A half-axle must not slide out of its bearing when the robot is lifted on its side with 37 N on the wheel. This part holds its inner end: it screws onto an M6 × 1 stub, 12.25 mm long, and seats on the axle's 9.5 mm shoulder, where the first 2 mm of the stub is relieved. Next to that shoulder is the 17.5 mm flange of a bronze bush, against which the part turns at up to 200 rpm with 0.2 mm of end float. A lock nut 3 mm thick follows on the same stub. Both are tightened to 3 N m with a spanner before the whole end slides into a 19 mm bore. Make two a year, for dry indoor use.

It needs spanner flats and a true running face, so it is sawn from hexagon bar, then faced, turned and tapped. Free-cutting steel machines cleanly and, zinc-plated, suits dry rooms.

The bar is 15 mm across flats, 17.3 over the corners, which leaves 0.8 mm all round in the 19 mm bore. A 17 mm hexagon would measure 19.6 and not go in.

Towards the bush the hexagon is turned down to a round nose, 14.5 mm across and 1.5 long, with a chamfered edge. The bronze then meets a smooth ring and not six corners.

The thickness is 7 mm. With the lock nut that uses 10 of the 12.25 mm of stub, and past the relief 5 mm of thread is engaged. Because the part seats on the shoulder, tightening it doesn't squeeze the bush, and the float stays as made.

CAD program (build123d, mm):

```python
"""Axle stop."""

from build123d import *

LEAD_IN = 0.4
STOP_THREAD = 6
STOP_FLATS = 15
STOP_T = 7
STOP_NOSE = 1.5
STOP_NOSE_D = 14.5
UP = (Align.CENTER, Align.CENTER, Align.MIN)

with BuildPart() as stop:
    with BuildSketch():
        RegularPolygon(STOP_FLATS / 2, 6, major_radius=False)
    extrude(amount=STOP_T - STOP_NOSE)
    Cylinder(STOP_NOSE_D / 2, STOP_T, align=UP)  # runs against the inner bush
    chamfer(stop.edges().group_by(Axis.Z)[-1], LEAD_IN)
    Hole(STOP_THREAD / 2)

result = stop.part
```
